- Insulates a coil's wires from the steel of one stator slot in a 480 V motor (DC link 680 V).
- Slot, measured along its centreline from the motor's axis: tooth shoes at 24 mm, where it is 5.6 mm wide; walls open by 15 degrees a side; the bottom is two flats, each 36.5 mm out along its own tooth. Corners R0.8 at the bottom, R0.3 at the shoes.
- The slot's mouth, 2.5 mm wide, must stay open for winding 0.85 mm wire.
- Core: 82.6 mm long. The liner goes in from one end before winding.
- A closing wedge 1.5 mm thick later sits over the mouth, inside the liner.
- Surface path from wire to steel: about 3 mm everywhere.
- Class F, 155 °C, soaked in resin.
- 60,000 a year.

The slot needs a thin, tough skin that keeps its insulation at 155 °C. PPSU film, 0.25 mm thick, does that and takes little room from the copper. It is cut flat on a steel-rule die and folded hot over a former, so it keeps the slot's shape while the wire goes in.

The section follows the slot with 0.02 mm of gap. Its outer bends are R0.8, to lie in the slot's bottom corners. Both edges turn in under the tooth shoes and stop at the 2.5 mm mouth. With the wedge on those lips, the path from wire to steel runs 1.6 mm down the wall and 1.35 mm along the lip, then across the film's edge: about 3 mm. At the ends the liner simply stands 3 mm out of the core, which makes it 88.6 mm long.

CAD program (FreeCAD, mm):

```python
"""Slot liner."""

import math
import FreeCAD as App
import Part
from FreeCAD import Vector

CORE_SHEET = 0.35
CORE_SHEETS = 236
CORE_L = CORE_SHEETS * CORE_SHEET
SLOTS = 12
TOOTH_W = 7
SHOE_R = 24
SLOT_BACK = 36.5
SLOT_MOUTH = 2.5
LINER_T, LINER_R, LINER_GAP, LINER_CUFF = 0.25, 0.55, 0.02, 3
LINER_L = CORE_L + 2 * LINER_CUFF


def turned(point, angle):
    c, s = math.cos(math.radians(angle)), math.sin(math.radians(angle))
    return (point[0] * c - point[1] * s, point[0] * s + point[1] * c)


HALF_PITCH = 180 / SLOTS


def outline(corners):
    """A closed face through corners (u, v) or (u, v, radius)."""
    points = [Vector(c[0], c[1], 0) for c in corners]
    bends = []
    for i, c in enumerate(corners):
        p = points[i]
        if len(c) > 2:
            a = (points[i - 1] - p).normalize()
            b = (points[(i + 1) % len(points)] - p).normalize()
            half = a.getAngle(b) / 2
            start = p + a * (c[2] / math.tan(half))
            middle = p + (a + b).normalize() * (c[2] / math.sin(half) - c[2])
            end = p + b * (c[2] / math.tan(half))
            bends.append((start, middle, end))
        else:
            bends.append((p,))
    edges = []
    for i, bend in enumerate(bends):
        edges.append(Part.LineSegment(bends[i - 1][-1], bend[0]).toShape())
        if len(bend) > 1:
            edges.append(Part.Arc(*bend).toShape())
    return Part.Face(Part.Wire(edges))


def slot_side(inset, shoe_x):
    """Corners of a slot's wall, inset from the steel, from shoe_x up one tooth to the middle of the slot, which lies along +x."""
    half, c, s = TOOTH_W / 2 + inset, math.cos(math.radians(HALF_PITCH)), math.sin(math.radians(HALF_PITCH))
    return [turned(((shoe_x - half * s) / c, half), -HALF_PITCH), turned((SLOT_BACK - inset, half), -HALF_PITCH), ((SLOT_BACK - inset) / c, 0)]


def mirrored(side):
    """The same corners beyond the x axis, in the opposite order."""
    return [(c[0], -c[1], *c[2:]) for c in reversed(side)]


def wall(inset, radius):
    shoe, back, middle = slot_side(inset, SHOE_R + inset)
    side = [(SHOE_R + inset, -SLOT_MOUTH / 2), (*shoe, radius), (*back, radius)]
    return side + [(*middle, radius)] + mirrored(side)


liner = outline(wall(LINER_GAP, LINER_R + LINER_T) + wall(LINER_GAP + LINER_T, LINER_R)[::-1]).extrude(Vector(0, 0, LINER_L))

result = liner
Part.show(result)
```
